- Rear cover of an outdoor patrol robot, over fans, ducts and electronics. 100 a year.
- Datum: x rearward from the middle axle, y from the centre line, z from the floor.
- It meets the side covers at x 205 up to z 545; above that, the joint leans forward by 27°. Foam inside the joint seals it. The covers are 444 mm wide.
- Below z 318 the tub needs all room ahead of x 285.
- Contents reach x 366 at y ±185.
- M4 nuts, in faces at x 392.5: y ±160, z 337, and y ±70, z 460. Two more under the roof, at y ±66, x 155.
- The battery door, 248 mm wide with its top at z 268, must come out rearward. The fans draw air from below.
- Three 22 mm push buttons face a standing person; four distance sensors look rearward at z 396.
- Each side carries a speaker inside and its pod outside, at x 289, z 402; each shoulder carries a strobe, at x 212, z 607.
- Rain, sun, -10 to +55 °C.

A mould of this size can't pay at 100 a year. I vacuum form 6 mm ABS sheet over a male tool, then trim, drill and paint it. The draw is about 260 mm deep: 540 x 570 mm of sheet between the clamps, 0.31 m², becomes about 0.7 m², so the wall comes out at about 2.7 mm on average, near the 2.5 mm drawn. The sheet is blown into a bubble first, so that it thins evenly.

The tool leaves along x, so the sides have 3° of draft and the roof slopes by 9°. Edges of 30 mm radius keep the sheet from thinning much more at the corners.

The rear face is flat and upright at x 395 up to z 490, which brings its inside onto the nuts' faces and points the sensors level. Above, it leans forward by 9°, so the buttons look up at the user.

The skirt goes down to z 215 and is open below for the fans' air. A notch 260 mm wide, up to z 275, leaves the battery door 6 mm on each side and above.

Six screws hold the shell, two of them through the roof, where the foam would otherwise lift it.

The part in CadQuery (millimetres):

```python
"""Rear shell."""

import math
import cadquery as cq


def sin(degrees):
    return math.sin(math.radians(degrees))


def cos(degrees):
    return math.cos(math.radians(degrees))


def tan(degrees):
    return math.tan(math.radians(degrees))


def bolt_circle(d, count, start=0):
    return [(d / 2 * cos(start + 360 * k / count), d / 2 * sin(start + 360 * k / count)) for k in range(count)]


def both(points):
    """Each point and its mirror image across y = 0."""
    return [(p[0], side * p[1], *p[2:]) for p in points for side in (-1, 1)]


def corners(x, y):
    return both([(-x, y), (x, y)])


WIDTH = 660
SHEET_T = 3.04
TUB_TOP = 315
COVER_T = 2.5
COVER_REAR = 205
COVER_TOP = 718
BACK_Z = 545
BACK_SLOPE = 27
DECK_TOP = TUB_TOP + SHEET_T
COVER_FOOT = DECK_TOP + 0.5
SHELL_R, SHELL_HALF, SHELL_REAR, SHELL_FOOT, SHELL_TOP, SHELL_DRAFT = 30, 219, 395, 215, 676, 3
SHELL_WAIST, SHELL_LEAN, PANEL_Z, PANEL_LEAN, ROOF_SLOPE, SHELL_NOTCH = 530, 25, 490, 9, 9, 285
SHELL_FACES = {
    "side": ((COVER_REAR, SHELL_HALF, SHELL_WAIST), (tan(SHELL_DRAFT), 1, 0)),
    "shoulder": ((COVER_REAR, SHELL_HALF, SHELL_WAIST), (tan(SHELL_DRAFT + 1), 1, tan(SHELL_LEAN))),
    "rear": ((SHELL_REAR, 0, PANEL_Z), (1, 0, 0)),
    "panel": ((SHELL_REAR, 0, PANEL_Z), (1, 0, tan(PANEL_LEAN))),
    "roof": ((COVER_REAR, 0, SHELL_TOP), (tan(ROOF_SLOPE), 0, 1)),
}
SKIRT_NOTCH = (260, 275, 15)  # width, top and corner of the way for the battery and its door
STROBE_AT = (212, 607)
SONAR_HOLE = 19
SONAR_Z = 396
SONAR_REAR_Y = (50, 150)
BUTTON_Z, BUTTON_Y = 575, 70
POD_AT = (289, 402)
SPEAKER_SCREWS = corners(28, 28)
SOUND_HOLES = [(0, 0), *bolt_circle(36, 6)]
SHELL_LUG_AT = (66, 684)
FLANGE_SCREW = 22
SHELF_TOP = 482
STAY_Z = SHELF_TOP - FLANGE_SCREW
SHELL_SCREWS = [(side * y, z) for y, z in ((160, TUB_TOP + FLANGE_SCREW), (70, STAY_Z)) for side in (-1, 1)]  # into the deck near the shell's corners, and into the shelf


def spot(face, side=1, x=None, y=None, z=None):
    """The plane on a cover's face at the point with these two coordinates; side -1 mirrors it to the left."""
    (px, py, pz), (nx, ny, nz) = face
    if x is None:
        x = px - (ny * (y - py) + nz * (z - pz)) / nx
    else:
        y = py - (nx * (x - px) + nz * (z - pz)) / ny
    return cq.Plane(origin=(x, side * y, z), xDir=(-side * ny, nx, 0), normal=(nx, side * ny, nz))


def rounded_body(faces, radius, inset):
    """The solid behind these faces with all edges rounded, less a skin of thickness inset."""
    core = cq.Workplane("XY").box(1600, 1600, 1600)
    for point, normal in faces:
        outside = cq.Workplane(cq.Plane(origin=point, normal=normal)).workplane(offset=-radius).rect(6000, 6000).extrude(3000)
        core = core.cut(outside)
    core = core.solids()
    return core.union(core.shell(radius - inset))


def mirrored(faces):
    return [((x, -y, z), (i, -j, k)) for (x, y, z), (i, j, k) in faces]


def shell_body(inset):
    return rounded_body([*SHELL_FACES.values(), *mirrored([SHELL_FACES["side"], SHELL_FACES["shoulder"]])], SHELL_R, inset)


def shell_holes():
    """The plane, diameter and points of each group of holes in the white shell."""
    face = SHELL_FACES
    centre = [(0, 0)]
    holes = [(spot(face["rear"], y=y, z=SONAR_Z), SONAR_HOLE, centre) for y in sorted(side * y for y in SONAR_REAR_Y for side in (-1, 1))]
    holes += [(spot(face["rear"], y=y, z=z), 5.5, centre) for y, z in SHELL_SCREWS]
    holes += [(spot(face["panel"], y=y, z=BUTTON_Z), 22.5, centre) for y in (-BUTTON_Y, 0, BUTTON_Y)]
    for side in (-1, 1):
        pod = spot(face["side"], side, x=POD_AT[0], z=POD_AT[1])
        holes += [
            (spot(face["roof"], side, y=SHELL_LUG_AT[0], z=SHELL_LUG_AT[1]), 5.5, centre),
            (spot(face["shoulder"], side, x=STROBE_AT[0], z=STROBE_AT[1]), 10, centre),
            (pod, 12, SOUND_HOLES),
            (pod, 4, SPEAKER_SCREWS),
        ]
    return holes


def skirt_notch():
    width, top, corner = SKIRT_NOTCH
    height = top - SHELL_FOOT + corner + 1
    return (
        cq.Workplane("YZ", origin=(SHELL_REAR, 0, top - height / 2))
        .rect(width, height)
        .extrude(2 * COVER_T, both=True)
        .edges("|X")
        .fillet(corner)
    )


high = COVER_TOP - BACK_Z
# side view of the space that the shell may fill
outline = [
    (SHELL_NOTCH, SHELL_FOOT),
    (SHELL_NOTCH, COVER_FOOT),
    (COVER_REAR, COVER_FOOT),
    (COVER_REAR, BACK_Z),
    (COVER_REAR - high * tan(BACK_SLOPE), COVER_TOP),
    (SHELL_REAR + 10, COVER_TOP),
    (SHELL_REAR + 10, SHELL_FOOT),
]
shell = (
    shell_body(0)
    .cut(shell_body(COVER_T))
    .intersect(cq.Workplane("XZ").polyline(outline).close().extrude(WIDTH, both=True))
    .cut(skirt_notch())
)
for plane, d, points in shell_holes():
    shell = shell.cut(
        cq.Workplane(plane).workplane(offset=-COVER_T - 1).pushPoints(points).circle(d / 2).extrude(COVER_T + 2)
    )

result = shell
```
